The base of a prosthetic thumb is closed by two half shells round its motor. Design the half on the positive z side; the halves meet at z = 0. Datum: the thumb's flexion axis along z, x toward the tip, y toward the nail.

- A metal frame, 7 mm thick from x = 22.8 on and 13 mm nearer the axis, carries two hardened 2 mm cross pins at (25.2, -2.6) and (39.3, -3.8), reaching z = 7. They locate and hold your part.
- The motor is 12 mm in diameter, its axis running from (16.3, 8.3) to (59.9, 2.1). Its drive housing, 13 mm wide, reaches 15 mm from the flexion axis toward the nail.
- A steel fork, 16.8 mm wide and rounded at 8 mm about the axis, holds the thumb from below while it flexes by 60°.
- The thumb's tip starts at x = 47. Its socket is 20.6 × 19.8 mm, centred on y = 4.2, and ends at x = 62.6. Away from the nail it is cut back: its end slopes from (62.6, 4.2) to (54.1, -2), and stays at x = 54.1 below that. An M2 screw along z fixes it at (59.5, 7.5).
- A rubber boot is glued round the outside.
- The motor's lead, 1.5 mm thick, leaves through the underside of the other half near x = 16, and is laid in there from the seam.

An 80 N knock may fall at x = 83. Sweat, dust. 200 a year.

The knock decides how the shell is held. About the middle of the two pins it makes 80 × 50.8 = 4060 N mm. Over their 14.1 mm spacing, plus the direct load, the worse pin carries about 330 N, shared by two half shells. Here 165 N bears on 2 × 3.4 mm of nylon: 24 MPa, acceptable for a knock.

PA12, powder-printed, suits the hollow free form at this volume. The wall is 1.4 mm, thickened to bosses round the pins. Their holes are 1.95 mm, so the shell presses on and needs no screws of its own. Printing can't hold a press of 0.05 mm, so the holes must be printed at 1.6 mm and reamed to size.

Inside, the room follows the motor with 0.25 mm of clearance and the frame with about 0.1 mm beside it. The underside is cut away where the fork passes, leaving a skirt at 10.3 mm from the axis.

Beyond x = 47 the shell steps down to half of a spigot, 20.4 × 19.6 mm, for the tip's socket. A 3 mm hole there takes a melted-in M2 insert. Once on, the tip also ties the two halves together.

The model, in CadQuery:

```python
"""Inner thumb shell."""

import math
import cadquery as cq

CENTRES = 10.45
WORM_TILT = 15
MOTOR_FACE = -15
MOTOR_D = 12
MOTOR_LENGTH = 44
RIDGE_R = 15
RIDGE_TO = 93
SEAT_Y = -3
CORNER_R = 1.5
SEAT_TOE, TOE_GAP = -9.2, 0.2
DISC_T = 1
PIN_D = 2
PIN_PRESS = 0.05
CHEEK_HALF = 9.4
FORK_R = 8
THUMB_DRIVE_TILT = 7
THUMB_SEAM, THUMB_WALL, SKIRT_R, SKIRT_FROM, SKIRT_TO = 47, 1.4, 10.3, 165, 325
THUMB_ROWS = [(-15.8, -10, 16, 12, 3.2, 2.4), (0, -10, 17.2, 12.6, 3.6, 2.5), (15, -8.8, 17.8, 12.2, 3, 2.3), (30, -7.8, 16.6, 11.6, 2.6, 2.2), (THUMB_SEAM, -7.8, 16.6, 12, 2.4, 2.3)]
FRAME_NECK = -18.5
FRAME_BEND = -25.5
FRAME_END = -41
FRAME_LOW = -7.5
FRAME_TAIL = 3.8
FRAME_HALF = 3.5
FRAME_PLAY = 0.1
FRAME_PINS, FRAME_PIN_LENGTH, FRAME_BOSS_D = [(-24.7, -5.7), (-38.5, -8.6)], 14, 4.6
FRAME_PIN_HOLE = FRAME_PIN_LENGTH / 2 + 0.5
THUMB_SCREW = (59.5, 7.5)
INSERT_FACE = 8.6
SPIGOT_Y, SPIGOT_SIZE, SPIGOT_END, SPIGOT_CHIN = 4.2, (20.4, 19.6), 62.5, 54
TONGUE_FRONT = SEAT_TOE - TOE_GAP
LIP_BACK = -13.8
LIP_T = 2.5
LEAD_D = 1.5
LEAD_EXIT = (14.6, -2)
LEAD_EXIT_ANGLE = -75


def polar(radius, degrees, centre=(0, 0)):
    return (centre[0] + radius * math.cos(math.radians(degrees)), centre[1] + radius * math.sin(math.radians(degrees)))


def section(x, y0, y1, z0, z1, under, over, mid):
    """The outline across X at x, widest at y = mid; a fullness of 2 is an ellipse, 6 is nearly square."""
    edges = []
    for high, power in ((y1 - mid, over), (y0 - mid, under)):
        turns = [k * math.pi / 400 for k in range(401)]
        fine = [cq.Vector(x, mid + high * (abs(math.sin(t)) ** (2 / power) if 0 < k < 400 else 0),
                          (z0 + z1) / 2 + (z1 - z0) / 2 * math.copysign(abs(math.cos(t)) ** (2 / power), math.cos(t))) for k, t in enumerate(turns)]
        run = [0]
        for a, b in zip(fine, fine[1:]):
            run.append(run[-1] + (b - a).Length)
        points = [fine[0]]
        for k in range(1, 12):
            s = run[-1] * k / 12
            i = max(j for j, r in enumerate(run) if r <= s)
            points.append(fine[i] + (fine[i + 1] - fine[i]) * ((s - run[i]) / (run[i + 1] - run[i])))
        points.append(fine[-1])
        ways = [cq.Vector(0, way * high, 0).normalized() * (run[-1] / 12) for way in (1, -1)]
        edges.append(cq.Edge.makeSpline(points, ways, parameters=list(range(13)), scale=False))
    return cq.Wire.assembleEdges(edges)


def evened(rows, count):
    """Rows at even steps, on curves that pass through the given ones and never overshoot them."""
    steps = [math.hypot(b[0] - a[0], max(abs(v - u) for u, v in zip(a[1:5], b[1:5]))) for a, b in zip(rows, rows[1:])]
    rates = [[(v - u) / h for u, v in zip(a, b)] for a, b, h in zip(rows, rows[1:], steps)]
    slopes = [rates[0], *([2 * p * q / (p + q) if p * q > 0 else 0 for p, q in zip(a, b)] for a, b in zip(rates, rates[1:])), rates[-1]]
    out = []
    for i in range(count):
        s, k = i * sum(steps) / (count - 1), 0
        while k < len(steps) - 1 and s > steps[k]:
            s, k = s - steps[k], k + 1
        t, h = s / steps[k], steps[k]
        out.append([(1 + 2 * t) * (1 - t) ** 2 * a + t * (1 - t) ** 2 * h * p + t * t * (3 - 2 * t) * b + t * t * (t - 1) * h * q
                    for a, b, p, q in zip(rows[k], rows[k + 1], slopes[k], slopes[k + 1])])
    return out


def skin(rows, wall, mid):
    """Full rows of a limb that is the same on both sides; with wall, of what lies that far under its skin."""
    return [(x, y0 + wall, y1 - wall, wall - half, half - wall, under, over, mid) for x, y0, y1, half, under, over in rows]


END_STEPS = (0.12, 0.25, 0.4, 0.55, 0.7, 0.82, 0.92, 0.98)


def domed(rows, depth, wall=0):
    """The rows with their last end closed as a dome of that depth."""
    fine, end = evened(rows, 60), rows[-1][0] - math.copysign(wall, depth)
    depth -= math.copysign(wall, depth)
    cap = []
    for f in END_STEPS[::-1]:
        x = end - depth * (1 - math.sqrt(1 - f * f))
        a, b = next((a, b) for a, b in zip(fine, fine[1:]) if (a[0] - x) * (b[0] - x) <= 0)
        _, y0, y1, z0, z1, under, over, mid = (u + (v - u) * (x - a[0]) / (b[0] - a[0]) for u, v in zip(a, b))
        cap.append((x, mid + (y0 - mid) * f, mid + (y1 - mid) * f, z0 * f, z1 * f, under, over, mid))
    return [r for r in rows if (end - r[0]) / depth > 1.05] + cap


def thumb_skin(wall=0, past=0):
    rows = skin(THUMB_ROWS, wall, mid=4)
    rows[-1] = (rows[-1][0] + past, *rows[-1][1:])
    rows = evened(domed(rows[::-1], -13, wall)[::-1], 24)
    return cq.Workplane(obj=cq.Solid.makeLoft([section(*r) for r in rows]))


# the drive's frame as it sits in the thumb
DRIVE = cq.Plane(origin=(0, 0, 0), xDir=(*polar(-1, THUMB_DRIVE_TILT), 0), normal=(0, 0, -1))
MOTOR_ANGLE = THUMB_DRIVE_TILT - WORM_TILT
FORK_HALF = CHEEK_HALF - DISC_T


def spigot(start, grow=0):
    """The end of the thumb's base that goes into the tip, cut back on the pad's side."""
    stub = (
        cq.Workplane("YZ", origin=(start, SPIGOT_Y, 0))
        .rect(SPIGOT_SIZE[0] + 2 * grow, SPIGOT_SIZE[1] + 2 * grow)
        .extrude(SPIGOT_END + abs(grow) - start)
        .edges("|X")
        .fillet(9.4 + grow)
    )
    if grow >= 0:
        end = SPIGOT_END + grow
        chin = (
            cq.Workplane("XY")
            .polyline([(SPIGOT_CHIN + grow, -10), (SPIGOT_CHIN + grow, -2), (end, SPIGOT_Y), (end + 1, SPIGOT_Y), (end + 1, -10)])
            .close()
            .extrude(12, both=True)
        )
        stub = stub.cut(chin)
    return stub


def fork_sweep(half):
    """The wedge of the thumb's underside through which the fork passes."""
    return (
        cq.Workplane("XY")
        .polyline([(0, 0), polar(30, SKIRT_FROM), polar(50, -110), polar(30, SKIRT_TO)])
        .close()
        .extrude(half, both=True)
    )


FRAME_TOP = SEAT_Y - (FRAME_BEND - FRAME_END) * math.tan(math.radians(WORM_TILT))


def frame_room():
    """The room for the thumb's frame: lip, seat, and a tail that follows the motor."""
    half = FRAME_HALF + FRAME_PLAY
    neck = DRIVE.toWorldCoords((FRAME_NECK, FRAME_LOW, 0)).toTuple()
    return (
        cq.Workplane(DRIVE)
        .workplane(offset=-half)
        .polyline([(TONGUE_FRONT, SEAT_Y), (FRAME_BEND, SEAT_Y), (FRAME_END, FRAME_TOP), (FRAME_END, FRAME_TOP - FRAME_TAIL),
                   (FRAME_NECK, FRAME_LOW), (LIP_BACK, FRAME_LOW), (LIP_BACK, SEAT_Y - LIP_T), (TONGUE_FRONT, SEAT_Y - LIP_T)])
        .close()
        .offset2D(2 * FRAME_PLAY)
        .extrude(2 * half)
        .edges(cq.selectors.NearestToPointSelector(neck))
        .fillet(2 * CORNER_R - 2 * FRAME_PLAY)
    )


def thumb_room():
    """The inside of the thumb's base, less the bosses for the frame's pins and for the insert."""
    pin_bosses = (
        cq.Workplane(DRIVE)
        .pushPoints([(x, y - 4) for x, y in FRAME_PINS])
        .slot2D(8 + FRAME_BOSS_D, FRAME_BOSS_D, 90)
        .extrude(15, both=True)
    )
    screw_boss = cq.Workplane("XY", origin=(*THUMB_SCREW, INSERT_FACE - 3)).circle(5.4 / 2).extrude(6)
    motor = (
        cq.Workplane(cq.Plane(
            origin=(*polar(-MOTOR_FACE, MOTOR_ANGLE, polar(CENTRES, 90 + MOTOR_ANGLE)), 0),
            xDir=(0, 0, -1),
            normal=(*polar(1, MOTOR_ANGLE), 0),
        ))
        .circle((MOTOR_D + 0.5) / 2)
        .extrude(MOTOR_LENGTH + 4)
    )
    ridge = (
        cq.Workplane(DRIVE)
        .polyline([polar(RIDGE_R + 0.15, RIDGE_TO), polar(RIDGE_R + 0.15, RIDGE_TO, polar(20, RIDGE_TO + 90)), (-20, 10), (0, 10)])
        .close()
        .extrude(2.6, both=True)
    )
    fork = cq.Workplane("XY").circle(FORK_R + 0.3).extrude(FORK_HALF + 0.4, both=True)
    return (
        thumb_skin(THUMB_WALL, -2)
        .cut(pin_bosses)
        .union(frame_room())
        .union(spigot(THUMB_SEAM - 4, -1.2))
        .cut(screw_boss)
        .union(motor)
        .union(ridge)
        .union(fork)
        .union(fork_sweep(FORK_HALF + 0.4))
    )


def make_inner_thumb_shell():
    skirt = cq.Workplane("XY").circle(SKIRT_R).extrude(15, both=True)
    pins = (
        cq.Workplane(DRIVE)
        .pushPoints(FRAME_PINS)
        .circle((PIN_D - PIN_PRESS) / 2)
        .extrude(FRAME_PIN_HOLE, both=True)
    )
    screw_hole = (
        cq.Workplane("XY", origin=(*THUMB_SCREW, INSERT_FACE - 3.1))
        .circle(3 / 2)
        .extrude(3.1)
        .union(cq.Workplane("XY", origin=(*THUMB_SCREW, INSERT_FACE)).circle(5 / 2).extrude(3))
    )
    # the lead is laid into the other half through a slit from the seam; only the slit's round end cuts this half
    lead = (
        cq.Workplane(cq.Plane(origin=(*LEAD_EXIT, 0), xDir=(0, 0, -1), normal=(*polar(1, LEAD_EXIT_ANGLE), 0)))
        .workplane(offset=-1)
        .circle(LEAD_D / 2)
        .extrude(12)
    )
    other_half = cq.Workplane("XY", origin=(25, 0, 0.05)).rect(110, 60).extrude(-20)
    return (
        thumb_skin()
        .union(spigot(THUMB_SEAM - 1))
        .cut(thumb_room())
        .cut(fork_sweep(15).cut(skirt))
        .cut(pins)
        .cut(screw_hole)
        .cut(lead)
        .cut(other_half)
    )


result = make_inner_thumb_shell()
```
